This housing holds the electronics of a gas meter on top of its probe. Its underside is z = 0; the rear is +y.

- It sits on a steel boss 38 mm across with an M20 stud, sealed by an O-ring 20 x 2 and clamped by a washer 37 mm across. A 4 mm pin at x = 15.8 stands 4 mm up and stops it turning under 6 Nm.
- A cover, 97 x 73 mm, closes it at z = 62. Six M3 screws enter brass inserts, 4 mm in diameter and 6 mm long, at (±26.5, ±29.5) and (±42, 0).
- A board, 70 x 47 mm with a tongue 40 mm wide and 7 mm long at the front, is held at z = 14.5 by four 2.2 mm screws at (±31, ±19).
- Two M12 panel plugs face the rear, each on an M16 bush with flats 13.5 mm apart.
- Labels of 18 x 17 and 28 x 8 mm go on the front.
- A 14 mm vent patch keeps pressure from building up.
- IP65, -30 to 80 °C; 2,000 a year, with tooling repaid in three years.

Six thousand housings in three years justify a mould, and polycarbonate stays tough in the cold. Walls are 3 mm with 1° of draft, the floor 4 mm.

Under the clamp the floor thickens to a 6 mm pad. A recess 25.4 mm across and 1.5 mm deep squeezes the O-ring 25 %, and a 4.1 mm hole takes the stop pin. At 6 Nm that pin presses with 380 N, about 26 MPa. Three curved grooves, 3 mm deep, thin the pad from below so that it does not sink.

The screw posts are joined to the wall and cored from both ends for the same reason, with 3 mm left solid between so that no water gets through. The upper holes are 3.7 mm across at the top and 3.57 mm at the insert's foot, so the knurls of a 4 mm insert melt in by 0.15 to 0.21 mm a side. Holes that began at the insert's own 4 mm would leave it at most 0.06 mm a side, too little to hold.

The rear wall has flat round seats for the plugs' seals and is flat inside for their nuts. The holes are 16.2 mm with flats 13.7 mm apart, so a plug cannot turn. Holes and label seats need slides in the mould. An 8 mm vent hole goes through the floor, where no water can stand on it.

The part in build123d (millimetres):

```python
"""Housing."""

from math import radians, tan
from build123d import *

EDGE, PLAY = 0.5, 0.2
MELT = 0.15  # an insert's knurls melt in this far a side at the hole's top, and further down
SLIP = 0.1
STOP_D, STOP_L, STOP_IN, STOP_R = 4, 12, 8, 15.8  # keys the housing to the probe against 6 Nm
HOUSING_H, DRAFT, FOOT_R = 62, 1, 2.5
WALL, FLOOR, ROOT_R = 3, 4, 0.8
PLAN = (48.5, (40, -34.5), (40, 34.5))  # side ridge, front corner, rear corner
BULGE, CORNER_R = 2, 5
PAD_D, PAD_H, STUD_HOLE = 42, 6, 20.3
RECESS_D, RECESS_H = 25.4, 1.5  # for an O-ring 20 x 2
CORING_W, CORING_DEEP, CORING_SWEEP, CORINGS = 3, 3, 80, (40, 140, 240)
VENT_X = -29
VENT_D = 8
SCREWS = [(26.5 * i, 29.5 * j, 90 * j) for j in (-1, 1) for i in (-1, 1)] + [(42, 0, 0), (-42, 0, 180)]  # x, y, the way from the screw out to the wall
POST_D = 9
INSERT_D = 4
MAIN_Z = 14.5
MAIN_SCREWS = [(31 * i, 19 * j) for i in (-1, 1) for j in (-1, 1)]
CONNECTOR_Z, CONNECTOR_HOLE, SPOT_D, SPOT_DEEP = (49, 24), 16.2, 23, 0.35
BUSH_AF = 13.5
BADGE = (18, 17)
ARROWS = (28, 8)
BADGE_Z = 41
ARROWS_Z = 21
POCKET_W = 8
WINDOW_R = 1
PILOT_D = 1.9
SCREW_BOSS_D = 4.8
UP = (Align.CENTER, Align.CENTER, Align.MIN)
DOWN = (Align.CENTER, Align.CENTER, Align.MAX)
LEAN = tan(radians(DRAFT))


def plan(inset=0, sizes=PLAN):
    """The head's outline: a ridge at each side, front and back gently bowed."""
    ridge, (fx, fy), (rx, ry) = sizes
    with BuildSketch() as outline:
        with BuildLine():
            Polyline((fx, fy), (ridge, 0), (rx, ry))
            ThreePointArc((rx, ry), (0, ry + BULGE), (-rx, ry))
            Polyline((-rx, ry), (-ridge, 0), (-fx, fy))
            ThreePointArc((-fx, fy), (0, fy - BULGE), (fx, fy))
        make_face()
        fillet(outline.vertices(), CORNER_R)
        if inset:
            offset(amount=-inset)
    return outline.sketch


def screw_bays(width):
    """A round-ended strip from each cover screw out through the wall."""
    with BuildSketch() as bays:
        with Locations(*[Location((x, y), way) for x, y, way in SCREWS]):
            SlotCenterPoint((POCKET_W / 2, 0), (0, 0), width)
    return bays.sketch


def wall_seat(side, z):
    """A flat seat sunk in the housing's front (side -1) or back (side 1)."""
    y = PLAN[2][1] + BULGE - (HOUSING_H - z) * LEAN - SPOT_DEEP
    return Plane((0, side * y, z), x_dir=(-side, 0, 0), z_dir=(0, side, -LEAN))


def sheet_outline(w, h):
    with BuildSketch() as sheet:
        RectangleRounded(w, h, WINDOW_R)
    return sheet.sketch


def housing_room():
    with BuildPart() as room:
        for z in (FLOOR, HOUSING_H):
            with BuildSketch(Plane.XY.offset(z)):
                add(plan(WALL + (HOUSING_H - z) * LEAN))
        loft(ruled=True)
        fillet(room.edges().group_by(Axis.Z)[0], ROOT_R)
        split(bisect_by=wall_seat(1, 0).offset(-WALL), keep=Keep.BOTTOM)  # flat for the connectors' nuts
        with BuildSketch(Plane.XY.offset(HOUSING_H)):  # posts for the inserts
            add(screw_bays(POST_D))
        extrude(amount=-HOUSING_H, taper=-0.6, mode=Mode.SUBTRACT)
    return room.part


with BuildPart() as housing:
    for z in (0, HOUSING_H):
        with BuildSketch(Plane.XY.offset(z)):
            add(plan((HOUSING_H - z) * LEAN))
    loft(ruled=True)
    fillet(housing.edges().group_by(Axis.Z)[0], FOOT_R)
    add(housing_room(), mode=Mode.SUBTRACT)
    with Locations(*[(x, y) for x, y, _ in SCREWS]):  # the posts are cored from both ends
        Cone(2.2, 1.85, 31, align=UP, mode=Mode.SUBTRACT)
        with Locations((0, 0, HOUSING_H)):
            Cone(1.55, INSERT_D / 2 - MELT, 28, align=DOWN, mode=Mode.SUBTRACT)
    with Locations(*[(x, y, FLOOR) for x, y in MAIN_SCREWS]):  # bosses for the main board
        Cone(SCREW_BOSS_D / 2 + PLAY, SCREW_BOSS_D / 2, MAIN_Z - FLOOR, align=UP)
        Cone(PILOT_D / 2 - 0.1, PILOT_D / 2, MAIN_Z - FLOOR, align=UP, mode=Mode.SUBTRACT)
    with Locations((0, 0, FLOOR)):  # pad for the neck
        Cone(PAD_D / 2 + WALL, PAD_D / 2, PAD_H - FLOOR, align=UP)
    Cylinder(STUD_HOLE / 2, PAD_H, align=UP, mode=Mode.SUBTRACT)
    Cylinder(RECESS_D / 2, RECESS_H, align=UP, mode=Mode.SUBTRACT)
    with Locations((STOP_R, 0)):
        Cylinder((STOP_D + SLIP) / 2, STOP_L - STOP_IN + EDGE, align=UP, mode=Mode.SUBTRACT)
    for start in CORINGS:
        with BuildSketch():
            with BuildLine(mode=Mode.PRIVATE):
                arc = CenterArc((0, 0), STOP_R, start, CORING_SWEEP)
            SlotArc(arc, CORING_W)
        extrude(amount=CORING_DEEP, taper=DRAFT, mode=Mode.SUBTRACT)
    with Locations((VENT_X, 0)):
        Cone(VENT_D / 2, VENT_D / 2 + FLOOR * LEAN, FLOOR, align=UP, mode=Mode.SUBTRACT)
    for z in CONNECTOR_Z:
        with Locations(wall_seat(1, z)):
            Cylinder(SPOT_D / 2, WALL, align=UP, mode=Mode.SUBTRACT)
        with BuildSketch(wall_seat(1, z)):  # two flats keep the plug from turning
            Circle(CONNECTOR_HOLE / 2)
            Rectangle(BUSH_AF + PLAY, SPOT_D, mode=Mode.INTERSECT)
        extrude(amount=-WALL - 1, mode=Mode.SUBTRACT)
    for (w, h), z in ((BADGE, BADGE_Z), (ARROWS, ARROWS_Z)):
        with BuildSketch(wall_seat(-1, z)):
            add(sheet_outline(w + 2 * PLAY, h + 2 * PLAY))
        extrude(amount=WALL, mode=Mode.SUBTRACT)

result = housing.part
```
